- Four of these hold the two decks of a small classroom robot apart, 40 mm from face to face.
- Each deck is 3 mm thick, with a 3.2 mm hole on the spacer's axis at either end.
- Students take the upper deck off for repairs, with a screwdriver only.
- Loads: a sideways push of 8 N on the upper deck, shared by the four; and the robot's 7.6 N when it is lifted by that deck.
- Dry rooms, 10 to 35 C.
- 1,200 a year, and no money for moulds.

A screw from each side is the simplest joint for a student, so the spacer is a 40 mm post with a 2.3 mm pilot right through. It takes ST2.9 tapping screws at both ends, with no nuts to hold.

The section is a hexagon 6.5 across flats, which fingers or a spanner can keep from turning. It leaves 1.8 mm of wall round the screw's thread. If one end gives no support against tilting, 2 N at 40 mm makes 80 N mm; over about 28 mm³ that is under 3 MPa, low even across printed layers.

It is printed in PLA, upright on a brim, so that the hexagon and the pilot come out true. It is printed solid, because the thread needs full material round the hole.

The part in build123d (millimetres):

```python
"""Spacer."""

from build123d import *

TAPPING_PILOT = 2.3
DECK_GAP = 40
SPACER_AF = 6.5
across_flats = SPACER_AF
height = DECK_GAP
hole = TAPPING_PILOT
depth = None

with BuildPart() as post:
    with BuildSketch():
        RegularPolygon(across_flats / 2, 6, major_radius=False)
    extrude(amount=height)
    with Locations((0, 0, height)):
        Hole(hole / 2, depth)

result = post.part
```
